We need the trim ring round the start key on a robot vacuum's deck, one per robot, 100,000 a year. Datum: the key's centre; heights are above the floor, in mm.

The top plate lies from 73 to 75 and has an opening 35.2 square with 13.6 corners. Below it the shell has a recess 39.4 square, floor at 71.8. The key inside is 31.1 square with 11.5 corners, its top at 75. It rocks about a left-to-right axis at 70.5. Lugs 10 wide at its front and rear reach 16.9 from the centre, tops at 70.5; your ring must stop them at 4.4°. It also keeps down the key's two side stubs, 2.5 in diameter on that axis, reaching out to 19.3.

A hard press of 20 N on the key's edge returns as about 18 N upward on one lug. It should look like bright metal.

The ring has to look like metal, yet also act as a stop, so I mould it in ABS, which plates well, and chrome it.

A flange 39 mm square and 1.2 mm thick lies in the shell's recess and is trapped by 1.9 mm of top plate all round, so the ring needs no fastener. Its underside, at 71.8, is 1.3 mm above the lugs: 16.9 × sin 4.4° = 1.3, which gives the stop. The same face passes 0.05 mm over the stubs. The 18 N from a lug, across 10 × 1.2 mm of flange, is 1.5 MPa in shear.

The opening is 31.8 mm square at the bottom and widens slightly upward. That leaves about 0.4 mm round the key's top edge, which swings out by 0.3 mm as it rocks. The lugs still catch by 1 mm.

The rim stands 0.3 mm above the plate, with a 0.3 mm chamfer. The gate is on the flange, where its mark is hidden.

CAD program (CadQuery, mm):

```python
"""Key bezel."""

import cadquery as cq

DRAFT = 0.6
HEIGHT = 75
DECK_Z = (70.6, 73)
KEY_W = 35
KEY_R = 13.5
BEZEL_W = 1.6


def key_outline(grow=0):
    """The key's rounded square; grow moves its edge outward."""
    width = KEY_W + 2 * grow
    return cq.Sketch().rect(width, width).vertices().fillet(KEY_R + grow)


# flange under the top plate
flange = (
    cq.Workplane("XY", origin=(0, 0, 71.8))
    .placeSketch(key_outline(2))
    .extrude(DECK_Z[1] - 71.8)
)
collar = (
    cq.Workplane("XY", origin=(0, 0, DECK_Z[1]))
    .placeSketch(key_outline())
    .extrude(HEIGHT + 0.3 - DECK_Z[1])
    .faces(">Z")
    .edges()
    .chamfer(0.3)
)
opening = (
    cq.Workplane("XY", origin=(0, 0, 71.8))
    .placeSketch(key_outline(-BEZEL_W))
    .extrude(HEIGHT + 0.3 - 71.8, taper=-DRAFT)
)

result = flange.union(collar).cut(opening)
```
